In a two-stage lift mast, this is the moving stage's left-hand upright, seen from the truck's front: the fork carriage climbs inside it, while it climbs on two rollers of its own in the fixed rail beside it. From its foot and its own centre line, those rollers' stubs sit 45 and 485 mm up and 25 mm toward the truck's body, 36 mm in diameter, on the side facing the fixed rail, which stands 4 mm away; the carriage's rollers are 87.5 mm in diameter and 28 mm wide, 270 mm apart, the lower one 45 mm up at rest, and they travel 1,205 mm. Carriage rollers press with 19 kN and the rail's own with 12.5 kN; 300 are needed a year.

The carriage's rollers need two parallel tracks, which a rolled mast channel has as it comes. The section is 116 × 48 mm and 14 mm thick. It leaves 88 mm between the flanges, so an 87.5 mm roller runs with 0.5 mm of play.

The length follows from the travel: 45 + 270 + 1,205 + 44 mm for the roller's radius is 1,564 mm, so the channel is sawn at 1,570 mm.

The worst section is the upper stub hole, where the rail's own rollers put in 12.5 kN × 440 mm = 5.5 kNm. With the hole taken out, the channel bears about 95 MPa, which suits S355.

Both holes are reamed to 36 mm for pressed stubs. They are countersunk 9 mm deep on the rollers' side. The stub is bent most there, and the weld that fills the groove stays out of the 4 mm gap to the fixed rail.

The model, in CadQuery:

```python
"""Far inner channel."""

import cadquery as cq

RAISED = 178
CHANNEL_D, CHANNEL_W, CHANNEL_T = 116, 48, 14  # a carriage roller presses 19 kN on a flange, 745 MPa; a mast roller 12.5 kN
OUTER_Y = -175
INNER_Y = -150
INNER_Z = 30 + RAISED
INNER_L = 1570
MAST_ROLLER_Z = (75 + RAISED, 515 + RAISED)
MAST_STUB_TAIL = 36
MAST_STUB_WELD = 9


def mirrored(points):
    """A whole outline from its half at +x."""
    return [*points, *((-x, y) for x, y in reversed(points) if x)]


def stub_holes(body, points, d, groove):
    """Reamed or bored for a pressed pin, and countersunk for its weld."""
    return body.copyWorkplane(cq.Workplane("XZ")).pushPoints(points).cskHole(d, d + 2 * groove, 90)


def channel_section():
    """Mast rail: the back of its web at y = 0, open toward +y."""
    half = CHANNEL_D / 2
    points = mirrored([(half, 0), (half, CHANNEL_W), (half - CHANNEL_T, CHANNEL_W), (half - CHANNEL_T, CHANNEL_T)])
    return cq.Workplane("XY").polyline(points).close()


def make_inner_channel():
    channel = channel_section().extrude(INNER_L)
    return stub_holes(channel, [(INNER_Y - OUTER_Y, z - INNER_Z) for z in MAST_ROLLER_Z], MAST_STUB_TAIL, MAST_STUB_WELD)


result = make_inner_channel()
```
